Something has to keep each front wheel of our toy buggy on its axle and finish the hub neatly. Measure from the axle's outer end.

- Axle: steel, 2.0 mm in diameter, fixed, with straight knurls 2.08 mm over the crests near its end and a 0.3 mm chamfer.
- Wheel hub: nylon (PA6); it turns on the axle. Its outer face is 6.2 mm across and lies 2.45 mm inboard of the axle's end; it needs 0.25 mm of float toward this part. On that face, at a radius of 2.55 mm, stands the stub of a moulding gate, up to 0.5 mm high, which must not rub.

The wheel's end thrust in a bend is under 1 N, dry, at about 600 rpm. There is no room limit outboard, but no sharp edges, as children handle it. Two per car make 100,000 a year.

A press fit on the knurls needs no further piece, and acetal both grips them and runs against the hub. The bore is 1.98 mm, 0.1 mm under the crests, with a 0.3 mm lead-in.

The bore is 2.2 mm deep. When the axle's end meets its floor, the cap's face is 0.25 mm from the hub, so the float should come from the moulding and not from the press operator. A 0.6 mm hole in the floor lets the air out.

The hole is that small to keep the stop firm. The axle's chamfer leaves its end flat only 1.4 mm across, so round a 1.2 mm hole it would meet the floor on a ring 0.1 mm wide, or 0.41 mm². At acetal's yield stress of about 65 MPa that ring gives way at some 27 N beyond the knurls' drag, and the axle then sinks in and eats up the float. Round the 0.6 mm hole the ring is 0.4 mm wide, or 1.26 mm², and bears about 80 N.

A groove 1.5 mm wide and 0.6 mm deep, centred on a radius of 2.55 mm, clears the gate's stub. The hub bears on the land inside it, at a small radius, where friction has the least lever.

Outside, the cap is 8.5 mm across, so it covers the hub. It is 3 mm high and domed to a radius of 6 mm. The pull-off force is still to be tested.

The model, in OpenSCAD:

```openscad
// Hub cap. z = 0 is its face toward the hub and z runs outboard; the axle's outer end lies at z = 2.2.

$fn = 96;
eps = 0.01;

press = 0.02;
lead_in = 0.3;
hub_hole = 0.6;  // lets the air out, yet leaves the axle's chamfered end a firm seat
cap_d = 8.5;
cap_rim = 1.2;
cap_h = 3;
cap_seat = 2.2;
cap_tip = 3;
cap_dome_r = 6;
// the stub of the front wheel's gate runs in a groove under the cap
hub_gate_r = 2.55;
cap_groove_w = 1.5;
cap_groove_depth = 0.6;
axle_d = 2;

bore = (axle_d - press) / 2;

// Points strictly between a and b on the arc of radius r, counterclockwise from a to b
function arc_points(a, b, r, steps = 24) =
    let (
        chord = b - a,
        len = norm(chord),
        c = (a + b) / 2 + sqrt(r * r - len * len / 4) * [-chord.y, chord.x] / len,
        start = atan2(a.y - c.y, a.x - c.x),
        sweep = 2 * asin(len / (2 * r))
    )
    [for (i = [1 : steps - 1])
        let (t = start + sweep * i / steps)
        c + r * [cos(t), sin(t)]];

module cap_profile() {
    polygon(concat(
        [
            [cap_tip / 2, cap_h],
            [hub_hole / 2, cap_h],
            [hub_hole / 2, cap_seat],
            [bore, cap_seat],
            [bore, lead_in],
            [bore + lead_in, 0],
            [cap_d / 2, 0],
            [cap_d / 2, cap_rim]
        ],
        arc_points([cap_d / 2, cap_rim], [cap_tip / 2, cap_h], cap_dome_r)
    ));
}

module cap() {
    difference() {
        rotate_extrude() cap_profile();
        // The wheel bears on the land inside this groove
        translate([0, 0, -eps])
            linear_extrude(cap_groove_depth + eps)
                difference() {
                    circle(hub_gate_r + cap_groove_w / 2);
                    circle(hub_gate_r - cap_groove_w / 2);
                }
    }
}

cap();
```
